This cap closes the top of a sampler's post and anchors the sheath of a push-pull cable. The cable runs through it to a slider below.

Datum: post axis, the cap's underside (z up).
- Post: 11 in diameter, with a spigot 9.09 in diameter, 10 long, entering from below.
- Sheath: PTFE, 3.175 outside, arriving from above, 8.5 behind the post's axis. Its end can be flanged hot to 4 x 0.5.
- Ferrule: M5, 8 long, with a plain 4 mm nose and a bore of 2, screwed in from below to hold that flange. Nothing may squeeze the sheath's bore or stand out below.
- Slider: stops 2 under the cap.

The sheath pushes or pulls with up to 13 N. The cap hangs over open samples: dilute acid fumes, no metal. Keep it light, as it sits on a slender post. 800 a year.

Two holes 8.5 apart have to fit in a small round part, so the body is a 19 mm disc set 3 behind the post's axis. That leaves 2 of wall in front of the post's hole, and 1.5 both between the holes and behind the ferrule. It is 15 high.

The post's hole is 9.0 and 10.5 deep, so the spigot presses in tight and seats on its shoulder, not on its end.

The sheath comes down through a plain 3.2 hole. From below an M5 thread is cut, and the floor of its core drill, 9 up, is the shoulder on which the ferrule clamps the flange. That floor must be flat, so the hole is finished with a flat-bottomed 4.2 drill: a pointed one leaves a cone 0.3 high, which would wedge the flange inward on the sheath's bore. The ferrule ends 0.5 inside. At 13 N the flange sees 13 / 4.5 mm² = 2.9 MPa.

PET stands the fumes and takes a clean thread. The disc is turned from rod, and the off-centre holes are made on the mill.

The part in CadQuery (millimetres):

```python
"""Z cap."""

import cadquery as cq

Y_NUT_THREAD = 14.29
POST_SPIGOT = 9
POST_IN_CAP = 10
HEAD_D = 19
HEAD_OFFSET = 3
CABLE_OFFSET = 8.5
Z_CAP_H = 15
SHEATH_HOLE = 3.2
FLANGE_SEAT = 9
FERRULE_M = 5
PITCH = {3: 0.5, 4: 0.7, 5: 0.8, 6: 1, 8: 1, 12: 1, Y_NUT_THREAD: 1.411}


def core(m):
    """The stock drill for a thread."""
    return round((m - PITCH[m]) * 20) / 20


def rod(y, d, length):
    return cq.Workplane("XY", origin=(0, y, 0)).circle(d / 2).extrude(length)


FERRULE_DEPTH = FLANGE_SEAT - 2 * PITCH[FERRULE_M]  # the floor of its core hole is the flange's seat

cap = (
    rod(HEAD_OFFSET, HEAD_D, Z_CAP_H)
    .cut(rod(0, POST_SPIGOT, POST_IN_CAP + 0.5))
    .edges("<Z or >Z")
    .chamfer(0.2)
)
cap = (
    cap.cut(rod(CABLE_OFFSET, SHEATH_HOLE, Z_CAP_H))
    .faces(">Z")
    .edges(cq.selectors.RadiusNthSelector(0))
    .chamfer(0.3)
)
cap = cap.cut(rod(CABLE_OFFSET, FERRULE_M, FERRULE_DEPTH)).cut(
    rod(CABLE_OFFSET, core(FERRULE_M), FLANGE_SEAT)
)

result = cap
```
